In a flat-wick burner, two of these on one shaft drive the cotton wick up and down. Distances are from the shaft's axis.
- Shaft: a knurl of 3.79 mm diameter, 1.6 mm long, against a shoulder of 4.5 mm. The wheel must not slip on it.
- Wick: woven cotton, 2 mm thick, its near face at 4.1 mm. It runs in a tube whose near wall lies from 3.6 to 4.0 mm, and whose far wall is at 6.2 mm.
- Each wheel reaches the wick through a window 1.6 mm wide.
- Free room elsewhere: 5.3 mm all round.
- Feed 20 to 30 mm of wick a turn, and hold the setting by friction without cutting the cotton.
- Drag on the wick is taken as 3 N, shared by two wheels.
- It works in kerosene, warm. Quantity: 20,000 a year.

Grip comes from teeth that press into the weave and squeeze it against the tube's far wall. At 10 mm across, the wheel bites 0.9 mm into the wick and leaves 1.2 mm between its points and that wall. It then feeds about π × 8.2 = 26 mm a turn.

It has twelve teeth, and points and roots are rounded to 0.3 mm, so that they dent the cotton and don't cut it.

The wheel is 0.8 mm thick, which leaves 0.4 mm either side in the window. C260 brass stands kerosene, and profile and hole are blanked in one stroke, so the teeth run true to the hole.

The 3.7 mm hole is 0.09 mm smaller than the knurl, for a press fit up to the shoulder. Each wheel passes on only 1.5 N × 4.1 mm, about 6 N mm. Between hole and tooth roots, at least 1.8 mm of metal takes the strain of pressing.

The model, in CadQuery:

```python
"""Toothed wheel."""

import math

import cadquery as cq

WHEEL_T = 0.8
WHEEL_HOLE = 3.7
WHEEL_TEETH, TOOTH_ROOT_D, TOOTH_POINT_D, TOOTH_ROUND = 12, 7.4, 10.7, 0.3  # the rounded points lie on a circle of 10 mm diameter


def star():
    points = []
    for k in range(2 * WHEEL_TEETH):
        r = (TOOTH_ROOT_D if k % 2 else TOOTH_POINT_D) / 2
        a = math.radians(k * 180 / WHEEL_TEETH)
        points.append((r * math.cos(a), r * math.sin(a)))
    return points


wheel = (
    cq.Workplane("XY")
    .polyline(star())
    .close()
    .extrude(WHEEL_T)
    .edges("|Z")
    .fillet(TOOTH_ROUND)
    .faces(">Z")
    .workplane()
    .hole(WHEEL_HOLE)
)

result = wheel
```
